Two of these cross members join the floor plate of a wheeled shop robot to the deck 131 mm above it, and also hold the end cover's flanks. Take the floor plate's top at mid-width as datum. M6 screws come up from below at 55 and 237 mm either side, and down through the deck at 55 and 158 mm, all in one line. The cover's inner faces lie 278 mm either side and close in by 1.5° toward the robot's end; its M5 screws sit 2 mm nearer that end than the M6 line, 34 and 97 mm up. A sensor bracket hangs from two M5 screws at 161 and 205 mm on one side, 73 mm up, and cables pass at 238 mm on both sides, 69 mm up, in oval grommets made for slots of 64 x 22 mm. Each member carries 350 N down and a sideways couple of 95 N m from a shove on the mast. Nuts can't be reached once it is closed. 300 a year, used indoors.

The member has to be stiff across the robot and offer faces in three directions, so I fold it from one 3.04 mm sheet of 5052. A channel 131 mm high has 26 mm flanges for floor and deck. Its ends turn into ears 30 mm long and 100 mm high, bent 1.5° off square so that they lie flat against the cover.

The couple puts 95/0.316 = 300 N on an outer deck screw, 14 mm from the web. If 30 mm of flange works, that is 300 x 14/(30 x 3.04²/6) = 91 MPa, which 5052-H32 carries.

All screw holes are sized for self-clinching nuts, since no spanner gets in later. Four 60 mm holes lighten the web. They are not symmetrical, because a fifth would cut away one of the sensor bracket's screw holes. Upright slots of 64 x 22 mm let the cables through at both ends.

The model, in CadQuery:

```python
"""Bulkhead: the front cross member; the rear one is the same part, turned half round.
The origin is on the ground under the middle of the robot, 121.04 below the floor plate's top. -Y points to the robot's end, +X to the sensor bracket's side."""

import math
import cadquery as cq

GAP = 1
DRAFT = 1.5                                     # the covers leave a hollow mould
REBATE_WALL = 2.5
BASE_HALF_W = 281
MAST_HALF_L = 95
RIM = MAST_HALF_L + GAP                         # front and rear covers end at the mast
THICK = 3.04                                    # sheet gauge
BEND_R = 3.5
PAN_Z = 118
PAN_HALF_W = 256
PAN_TOP = PAN_Z + THICK
DECK_Z = 252
BULKHEAD_Y, BULKHEAD_FLANGE, BULKHEAD_EAR, BULKHEAD_EAR_H, BULKHEAD_SCREW_X = 120, 26, 30, 100, (-158, -55, 55, 158)
CABLE_SLOT = (64, 22)
CABLE_WAY_X, CABLE_WAY_Z = 238, 190
SCANNER_Z = 215
HANGER_X = 183
RAIL_X = (220, 254)
CLINCH_HOLE = {3: 4.2, 4: 5.4, 5: 6.4, 6: 8.7, 8: 10.5}
BOTH = (-1, 1)


def sin(degrees):
    return math.sin(math.radians(degrees))


def cos(degrees):
    return math.cos(math.radians(degrees))


def tan(degrees):
    return math.tan(math.radians(degrees))


BULKHEAD_LOW = [(x, -BULKHEAD_Y - 17) for x in (*BULKHEAD_SCREW_X[1:3], -sum(RAIL_X) / 2, sum(RAIL_X) / 2)]     # the last two also go through the side rails under the floor plate
BULKHEAD_HIGH = [(x, -BULKHEAD_Y - 17) for x in BULKHEAD_SCREW_X]
HANGER_SCREWS = [(HANGER_X + sx * 22, SCANNER_Z - 21) for sx in BOTH]
BULKHEAD_WAYS = [(sx * CABLE_WAY_X, CABLE_WAY_Z) for sx in BOTH]

y, middle = -BULKHEAD_Y, (PAN_TOP + DECK_Z) / 2

# Channel, open towards the robot's end
channel = (
    cq.Workplane("XY", origin=(0, y - BULKHEAD_FLANGE, PAN_TOP))
    .box(2 * PAN_HALF_W - 12, BULKHEAD_FLANGE, DECK_Z - PAN_TOP, centered=(True, False, False))
    .edges("|X and >Y").fillet(BEND_R + THICK)
    .faces("<Y or <X or >X").shell(-THICK)
)

# Web with an ear at each end, folded to the covers' draft
bend_x, end_x = [BASE_HALF_W - REBATE_WALL / cos(DRAFT) - (v - RIM) * tan(DRAFT) for v in (BULKHEAD_Y, BULKHEAD_Y + BULKHEAD_EAR)]
right = [
    (bend_x, y),
    (end_x, y - BULKHEAD_EAR),
    (end_x - THICK * cos(DRAFT), y - BULKHEAD_EAR + THICK * sin(DRAFT)),
    (bend_x - THICK * tan(DRAFT) - THICK / cos(DRAFT), y - THICK),
]
ears = (
    cq.Workplane("XY", origin=(0, 0, middle - BULKHEAD_EAR_H / 2))
    .polyline(right + [(-px, py) for px, py in reversed(right)]).close()
    .extrude(BULKHEAD_EAR_H)
    .edges("|Z and >>Y[-2]").fillet(BEND_R)
    .edges("|Z and >Y").fillet(BEND_R + THICK)
)

part = channel.union(ears)

# Openings and screw holes in the web
web = cq.Workplane("XZ", origin=(0, y, 0))
part = (
    part.copyWorkplane(web)
    .pushPoints([(x, middle) for x in (-170, -85, 0, 85)]).circle(60 / 2).cutBlind(2 * THICK)
    .copyWorkplane(web)
    .pushPoints(BULKHEAD_WAYS).slot2D(*CABLE_SLOT, 90).cutBlind(2 * THICK)
    .copyWorkplane(web)
    .pushPoints(HANGER_SCREWS).circle(CLINCH_HOLE[5] / 2).cutBlind(2 * THICK)
)

# Screw holes in the flanges
part = (
    part.copyWorkplane(cq.Workplane("XY", origin=(0, 0, PAN_TOP)))
    .pushPoints(BULKHEAD_LOW).circle(CLINCH_HOLE[6] / 2).cutBlind(2 * THICK)
    .copyWorkplane(cq.Workplane("XY", origin=(0, 0, DECK_Z)))
    .pushPoints(BULKHEAD_HIGH).circle(CLINCH_HOLE[6] / 2).cutBlind(-2 * THICK)
)

# Skirt screws, square to the drafted side walls
for sx in BOTH:
    flank = cq.Plane(
        origin=(sx * BASE_HALF_W, -RIM, 0),
        xDir=(sin(DRAFT), sx * cos(DRAFT), 0),
        normal=(sx * cos(DRAFT), -sin(DRAFT), 0),
    )
    part = part.cut(
        cq.Workplane(flank)
        .pushPoints([(-sx * 43, z) for z in (155, 218)])
        .circle(CLINCH_HOLE[5] / 2).extrude(-7)
    )

result = part
```
